Two of these uprights hold the neck drive of a show figure above its shoulder beam; that makes 120 a year. The datum is the beam's top face, on the neck's vertical axis.

The plate above them is 52 mm wide and 64 mm from front to back, with 4 mm corner radii. Its underside is 115.5 mm up. The posts stand at its front and rear ends, flush with them. A drive 48 mm in diameter hangs on the axis between the posts. Beside the rear post, 46 mm up, two stubs end 17 mm from the axis.

At the foot, two leads run from front to back past both posts. Their nearest edge is 14.2 mm to one side of the axis.

The worst load is a 97 N push on the head, from any side, 260 mm above the beam. The posts become part of one steel frame.

Each post is a flat blank of 4 mm S235, laser cut and welded at both ends. There are no bends or holes.

The foot is 28 mm wide, because the leads leave only 14.2 mm beside the axis. It stays that wide for 87.5 mm, past the stubs, then flares to 44 mm. That is the straight length of the upper plate's edge between its corner radii, so the weld uses all of it.

With their outer faces 64 mm apart, the posts leave 56 mm between them, or 4 mm on each side of the drive.

A sideways push gives each post 97 × 0.26 / 2 = 12.6 N m. On 4 × 28² / 6 = 523 mm³ that is 24 MPa. A push from the front bends the thin way: 48.5 N × 115.5 / 2 = 2.8 N m on 75 mm³, or 37 MPa.

The model, in CadQuery:

```python
"""Neck post, drawn flat: x runs across the figure from the neck's axis, y up from the beam's top face, z forward from the post's own rear face."""

import cadquery as cq

NECK_Z = 1480
BEAM_T = 4
BEAM_Z = 1308
NECK_TOP_W = 52
NECK_LEG_W = 28
NECK_TAPER = 28
RUN_GAP = 2.5
NECK_FORK_THICK = 18
NECK_FORK_REACH = 28


def both_sides(half):
    """A symmetric outline, or set of places, from its half."""
    return [*half, *((-x, y) for x, y in reversed(half) if x)]


NECK_PLATE_Z = NECK_Z - NECK_FORK_REACH - NECK_FORK_THICK - RUN_GAP

high = NECK_PLATE_Z - BEAM_Z - 2 * BEAM_T
post = (
    cq.Workplane("XY")
    .polyline(both_sides([(NECK_LEG_W / 2, 0), (NECK_LEG_W / 2, high - NECK_TAPER), (NECK_TOP_W / 2 - 4, high)]))
    .close()
    .extrude(BEAM_T)
)

result = post
```
